- What it does: it is the stiff layer in the sole of a walking robot's shoe, between a 4 mm rubber tread and the shoe's upper.
- Datum: the floor point under the middle of the ankle; x sideways, y backward.
- The tread's ground face is flat to y = −58, then rolls up 8° on a 100 mm radius. The plate follows it.
- The child's toes must bend freely ahead of y = −95.
- Above it lies a metal keel, 36 mm wide, that ends at y = −57. It has M5 threads at (0, ±16) and (±10, −44).
- The upper has M3 threads at (±35, 2) and (±37, −46), and is 96 mm wide at the ball.
- The empty robot needs support to at least y = 55.
- Load: 580 N at the plate's front edge.
- Nothing may stand proud into the tread.
- 120 a year, for indoor floors.

The plate is worst loaded ahead of the keel, where it sticks out alone. It ends 90 mm ahead of the ankle, so the lever is 33 mm and the moment 580 × 33 = 19,100 Nmm. Across a width of 93 mm and a thickness of 4 mm that gives about 77 MPa as an average, well within 7075-T6.

The screws settle the thickness. A countersunk M5 head sinks 2.85 mm, and 4 mm leaves a sound seat under it. All eight holes are countersunk from below, so the tread can be bonded to a flush face.

The heel flares out to 62 mm behind the ankle for the empty robot's support. The outline is laser-cut from sheet and the front rolled to follow the rocker. The holes are drilled in a jig after that, so that rolling doesn't distort them.

The model, in CadQuery:

```python
"""Sole plate."""

import math
import cadquery as cq

CLEAR = {3: 3.4, 4: 4.5, 5: 5.5, 6: 6.6}
SINK = 2.24
SHOE = [(0, 5, 43), (-8, -85, 40), (0, -111, 36), (8, -85, 40)]
TREAD_T = 4
SOLE_T = 4
BED_Z = TREAD_T + SOLE_T
BALL_Y = -90
ROCKER_Y, ROCKER_R, TOE_SPRING = -58, 100, 8
SOLE = [(0, 32, 30), *SHOE, SHOE[0]]  # its heel flares 14 beyond the shoe's upper, so that the empty robot stands
SOLE_SCREWS = [(0, 16), (0, -16), (-10, -44), (10, -44)]
CUP_SCREWS = [(s * x, y) for s in (1, -1) for x, y in ((35, 2), (37, -46))]


def polar(r, angle):
    return r * math.cos(math.radians(angle)), r * math.sin(math.radians(angle))


def hull(circles, z):
    """What a band encloses that is drawn anticlockwise round circles (x, y, radius), at height z."""
    out = [math.degrees(math.atan2(b[1] - a[1], b[0] - a[0]) - math.acos((a[2] - b[2]) / math.dist(a[:2], b[:2])))
           for a, b in zip(circles, circles[1:] + circles[:1])]
    arcs = []
    for k, (x, y, r) in enumerate(circles):
        turn = (out[k] - out[k - 1]) % 360
        spokes = [polar(r, out[k - 1] + f * turn) for f in (0, 0.5, 1)]
        arcs.append([(x + dx, y + dy) for dx, dy in spokes])
    band = cq.Workplane("XY", origin=(0, 0, z)).moveTo(*arcs[-1][2])
    for start, middle, end in arcs:
        band = band.lineTo(*start).threePointArc(middle, end)
    return band.close()


def flat_sole(front=-200, back=200):
    """The flat sole between two values of y."""
    strip = cq.Workplane("XY").center(0, (front + back) / 2).rect(200, back - front).extrude(2 * BED_Z)
    return hull(SOLE, TREAD_T).extrude(SOLE_T).intersect(strip)


middle = (TREAD_T + BED_Z) / 2
rocker_arc = (ROCKER_R - middle) * math.radians(TOE_SPRING)  # the length of the rocker's bend


def rolled(share=1):
    """Takes the flat sole round a share of the rocker's bend."""
    return (
        cq.Location((0, ROCKER_Y, ROCKER_R))
        * cq.Location((0, 0, 0), (1, 0, 0), -TOE_SPRING * share)
        * cq.Location((0, rocker_arc * share - ROCKER_Y, -ROCKER_R))
    )


# the bend
sections = []
for share in (0, 0.5, 1):
    y = ROCKER_Y - rocker_arc * share
    width = flat_sole(y).faces("<Y").edges("<Z").val().Length()
    section = cq.Workplane("XZ", origin=(0, y, middle)).rect(width, SOLE_T).val()
    sections.append(section.moved(rolled(share)))
bend = cq.Workplane(obj=cq.Solid.makeLoft(sections))

# the raised front, up to the ball of the foot
toe = cq.Workplane(obj=flat_sole(BALL_Y, ROCKER_Y - rocker_arc).val().moved(rolled()))

plate = flat_sole(ROCKER_Y).union(bend).union(toe)

# screws, countersunk from below
underside = cq.Workplane(cq.Plane(origin=(0, 0, TREAD_T), xDir=(-1, 0, 0), normal=(0, 0, -1)))
for points, m in ((SOLE_SCREWS, 5), (CUP_SCREWS, 3)):
    plate = (
        plate.copyWorkplane(underside)
        .pushPoints([(-x, y) for x, y in points])
        .cskHole(CLEAR[m], SINK * m, 90)
    )

result = plate
```
